In an unpowered roller conveyor, each row has three free rollers in line on one fixed 8 mm axle. We need the piece that sits on the axle inside each roller and carries the clamping force past its bearings.

- Each row spans 502 mm between two steel webs. Two 3 mm steel strips divide it into three equal lanes.
- Axle holes are at most 8.4 mm.
- Cap nuts on the M8 axle ends, tightened to 4 N m, press the whole row together. Neighbouring rows share the webs, and each must stay clamped.
- The roller's two plastic bushings, 10.15 to 10.3 mm in bore once fitted, must slide over the piece. Each passes up to 172 N radially to the axle.
- A roller measures 164.4 mm over its bushings and needs 0.3 to 1 mm of end play.
- Dry, dusty halls, 0 to 40 °C, no greasing.
- 21,600 a year.

The piece is a strut first and a bushing seat second. The nuts pull about 4/(0.2 × 0.008) = 2.5 kN, which must pass from steel to steel.

I chose S235 precision tube, 10 mm outside with a 0.9 mm wall. The 8.2 mm bore slips over the axle, and the outside slides in the bushings. The wall's 25.7 mm² sees 97 MPa, well below the steel's 235 MPa yield.

The length is (502 − 2 × 3)/3 = 165.33 mm, which leaves the roller 0.9 mm of end play.

The tube is sawn, then faced to ±0.05 mm. Three sleeves then stray by 0.15 mm at most. Under the nuts they shorten by 3 × 97 × 165.33/210,000 = 0.23 mm, so a short row among nominal ones still stays clamped.

Rims are broken by only 0.1 mm. That keeps 20 mm² of end face, at 125 MPa. Zinc plating, 8 µm thick, protects the steel.

CAD program (CadQuery, mm):

```python
"""Spacer sleeve."""

import cadquery as cq

CLEAR_WIDTH = 502  # installation length of the rollers of a 500 track
LANES = ("inner", "middle", "outer")
EDGE_BREAK = 0.1  # on the rims of faced tubes
STRIP_T = 3
LANE_W = (CLEAR_WIDTH - (len(LANES) - 1) * STRIP_T) / len(LANES)
SPACER_D = 10  # drawn precision tube to EN 10305-2
SPACER_WALL = 0.9
SPACER_BORE = SPACER_D - 2 * SPACER_WALL
SPACER_L = LANE_W

result = (
    cq.Workplane("XY")
    .circle(SPACER_D / 2)
    .circle(SPACER_BORE / 2)
    .extrude(SPACER_L)
    .edges("%CIRCLE")
    .chamfer(EDGE_BREAK)
)
```
